The rotor of a direct-drive drone motor hangs on this shaft. Datum: the underside of the rotor's cap, z up. The cap is 6 mm thick with a 20 mm bore, and has a recess below, 52 mm wide. The propeller hub sits on the cap with a 20.08 mm bore. Four M6 screws on a 31 x 18 mm rectangle come down through both. Two 6004 bearings, 20 mm bore, with inner rings 27 mm across, lie at z = -14 to -26 and -45 to -57, with a loose sleeve between them. The housing ends at z = -11. A 26 mm disc with three M4 screws on a 12 mm circle holds the lower bearing from below. The rotor pulls up with 610 N and rocks with 50 N m; its torque goes from cap to hub directly. Rain reaches the shaft's top. 300 a year.

Since the torque bypasses the shaft, I size it for the rocking moment. At the upper bearing 50 N m on a 20 mm section gives 64 MPa, fully reversed each turn, which 42CrMo4 hardened to 34 HRC takes easily. But that sum leaves out the corner between bearing seat and collar, and if it were sharp, a crack could start there. So it has a radius of 0.4 mm, which clears the 0.6 mm chamfer of the bearing's ring. With that radius the stress in the corner is about 2.4 times as high, some 150 MPa, and the steel still bears it for good. A bore would save a little weight, but water would stand in it, so the shaft is solid.

A flange 48 mm wide and 9 mm thick fits the cap's recess and takes the four M6 threads. Below it a 26 mm collar, 5 mm high, rests on the bearing's inner ring and holds the flange 2 mm clear of the housing. The bearing seat is 20.01 mm for a light press. It ends 0.3 mm short of the lower bearing's face, so the disc clamps the ring and not the shaft. On top, a 20.04 mm spigot is pressed into the cap and reaches 6 mm into the hub to centre it.

It is turned with stock, hardened, and then seat and spigot are ground in one holding, so that the propeller runs true to the bearings. The wheel's edge is dressed to the corner's 0.4 mm radius, or it would grind the corner sharp again.

The part in build123d (millimetres):

```python
"""Motor shaft. The brief's datum, the underside of the rotor's cap, is at z = 107 here."""

import math
from build123d import *

LEAD = 0.5  # lead-in chamfer of bores and spigots
PITCH = {3: 0.5, 4: 0.7, 5: 0.8, 6: 1, 8: 1.25}
HUB_SCREW = (15.5, 9)
CAP_Z = 107
SHAFT_D = 20
BEARING_W = 12
BEARING_Z, BEARING_SPAN = 50, 31
BEARING_TOP = BEARING_Z + BEARING_SPAN + BEARING_W
FLANGE_D, FLANGE_T, SPIGOT_L, COLLAR_D = 48, 9, 12, 26  # the shaft is solid, as rain reaches its top through the hub
RETAINER_R = 6
SEAT_ROUND = 0.4  # in the corner between bearing seat and collar, where the bending is greatest; it clears the ring's 0.6 chamfer
DOWN = (Align.CENTER, Align.CENTER, Align.MAX)


def sin(a):
    return math.sin(math.radians(a))


def cos(a):
    return math.cos(math.radians(a))


def turned(x, y, a):
    return x * cos(a) - y * sin(a), x * sin(a) + y * cos(a)


def four(x, y):
    return [(x, y), (-x, y), (-x, -y), (x, -y)]


def facing(point, way):
    """A place for a hole or screw: on a face at that point, which looks that way."""
    return Location(Plane(point, z_dir=way))


def tapped(d, depth):
    """A blind thread, drilled three pitches deeper."""
    Cylinder(d / 2, depth, align=DOWN, mode=Mode.SUBTRACT)
    Cylinder((d - PITCH[d]) / 2, depth + 3 * PITCH[d], align=DOWN, mode=Mode.SUBTRACT)


def lathed(profile):
    """A face of (diameter, z) corners, to revolve about Z."""
    with BuildSketch(Plane.XZ) as section:
        Polygon(*[(d / 2, z) for d, z in profile], align=None)
    return section.sketch


def circle_of(r, count, start=0):
    return [turned(r, 0, start + 360 * k / count) for k in range(count)]


SHAFT_END, SHAFT_TOP, SEAT_D, SPIGOT_D = BEARING_Z + 0.3, CAP_Z + SPIGOT_L, SHAFT_D + 0.01, SHAFT_D + 0.04
RETAINER_SCREWS = circle_of(RETAINER_R, 3)


def shaft_side(stock=0.0):
    """The shaft from its lower end to the flange, with grinding stock on the bearing seat."""
    d = SEAT_D + stock
    return [(d - 2 * LEAD, SHAFT_END), (d, SHAFT_END + LEAD), (d, BEARING_TOP), (COLLAR_D, BEARING_TOP), (COLLAR_D, CAP_Z - FLANGE_T), (FLANGE_D, CAP_Z - FLANGE_T), (FLANGE_D, CAP_Z)]


SHAFT_SPIGOT = [(SPIGOT_D - 2 * LEAD, SHAFT_TOP), (SPIGOT_D, SHAFT_TOP - LEAD), (SPIGOT_D, CAP_Z), (FLANGE_D, CAP_Z)]

section = lathed([(0, SHAFT_END)] + shaft_side() + SHAFT_SPIGOT[-2::-1] + [(0, SHAFT_TOP)])
with BuildPart() as shaft:
    revolve(section, Axis.Z)
    fillet(shaft.edges().filter_by(GeomType.CIRCLE).filter_by_position(Axis.Z, BEARING_TOP - 1, BEARING_TOP + 1).sort_by(SortBy.RADIUS)[0], SEAT_ROUND)
    with Locations(*[(x, y, CAP_Z) for x, y in four(*HUB_SCREW)]):
        Cylinder(6 / 2, FLANGE_T, align=DOWN, mode=Mode.SUBTRACT)
    with Locations(*[facing((x, y, SHAFT_END), (0, 0, -1)) for x, y in RETAINER_SCREWS]):
        tapped(4, 10)

result = shaft.part
```
